Each of these members holds one suction pad of a glass lifter out from its centre frame. Distances run along the member from where its axis meets the frame's flat side, at 45 degrees.

- The frame's side is 47.6 mm wide, and ends 33.7 mm beyond that point.
- A pad's fork, 49.2 mm wide inside, straddles the member. Its 11.95 mm pin crosses 170 mm out, 11 mm off the axis toward the glass.
- Two spring seats with 6.03 mm spigots, 3.5 mm long, sit on the glass side, 50 mm either way from the pin.
- A 40 mm square extension bar enters the outer end. Its 10 mm pin crosses at 242 mm; the M8 nut of its clamp screw, with a 10.4 mm collar, sits opposite the glass at 249 mm.
- Worst pad load 3.3 kN, toward the glass.
- 400 a year.

The extension bar must go inside and the fork outside, so the section lies between 40 and 49.2 mm. Box tube of 47.6 × 3 mm in S355 does both: its 41.6 mm bore takes the bar, and the fork has 0.8 mm a side.

The pad bends the root with 3.3 × 0.17 = 0.56 kN m. On 7.1 cm³ that is 79 MPa, against a yield of 355. The root is sawn at 45 degrees, so it stands flat on the frame over 67 mm, just as far as the frame's end, and is welded all round.

The tube is 292 mm long, which leaves 50 mm beyond the extension's cross pin. A jig places all the holes: 12.1 mm for the pad's pin, 10.5 mm for the cross pin, 10.5 mm for the nut's collar, and two of 6 mm into which the spring seats press. Their spigots stand 0.5 mm into the bore, and the bar still passes. The arm is powder coated after welding, with the holes for the pad's pin and the spring seats and the nut's thread plugged: 0.08 mm of powder a side would narrow a hole by 0.16 mm, and the pad's pin has only 0.15 mm of play.

The cross hole isn't plugged, so it is drilled 10.5 mm: at 10 mm it would give the extension's 10 mm pin no play, and powder would leave it 0.16 mm too small. At 10.5 mm, 0.34 mm of play is left under the powder.

CAD program (CadQuery, mm):

```python
"""Arm A."""

import cadquery as cq

TUBE, TUBE_WALL, TUBE_CORNER = 47.625, 3, 5
ARM_LENGTH, ARM_PAD = 292, 170  # from the root to the tip and to the pad pin
ARM_LOCK, ARM_LOCK_HOLE, ARM_SCREW = 242, 10.5, 249  # cross hole, with room for powder round a 10 mm pin, and clamp screw for an extension
WELD_NUT_HOLE = 10.5
PIN_OFFSET = 11  # the pad pin, from the arm's middle toward the glass, so that the fork clears the brake's punch
PAD_PIN = 12
PEG_AT = 50
PEG_SPIGOT = 6


def bar(width, corner, length):
    """Square bar along X with rounded corners, from -TUBE to length."""
    return (
        cq.Workplane("YZ", origin=(-TUBE, 0, 0))
        .rect(width, width)
        .extrude(length + TUBE)
        .edges("|X")
        .fillet(corner)
    )


# Box tube along X, its root mitred across Y
tube = bar(TUBE, TUBE_CORNER, ARM_LENGTH).cut(
    bar(TUBE - 2 * TUBE_WALL, TUBE_CORNER - TUBE_WALL, ARM_LENGTH)
)
mitre = (
    cq.Workplane("XY")
    .polyline([(-2 * TUBE, 2 * TUBE), (-2 * TUBE, -2 * TUBE), (2 * TUBE, -2 * TUBE)])
    .close()
    .extrude(TUBE, both=True)
)

# Pad pin and lock holes, across both sides
cross_holes = (
    cq.Workplane("XZ")
    .moveTo(ARM_PAD, PIN_OFFSET)
    .circle((PAD_PIN + 0.1) / 2)
    .moveTo(ARM_LOCK, 0)
    .circle(ARM_LOCK_HOLE / 2)
    .extrude(TUBE, both=True)
)

# Clamp screw's weld nut, in the lower wall
nut_hole = cq.Workplane("XY").moveTo(ARM_SCREW, 0).circle(WELD_NUT_HOLE / 2).extrude(-TUBE)

# Peg spigots, in the upper wall
peg_holes = (
    cq.Workplane("XY")
    .pushPoints([(ARM_PAD - PEG_AT, 0), (ARM_PAD + PEG_AT, 0)])
    .circle(PEG_SPIGOT / 2)
    .extrude(TUBE)
)

result = tube.cut(mitre).cut(cross_holes).cut(nut_hole).cut(peg_holes)
```
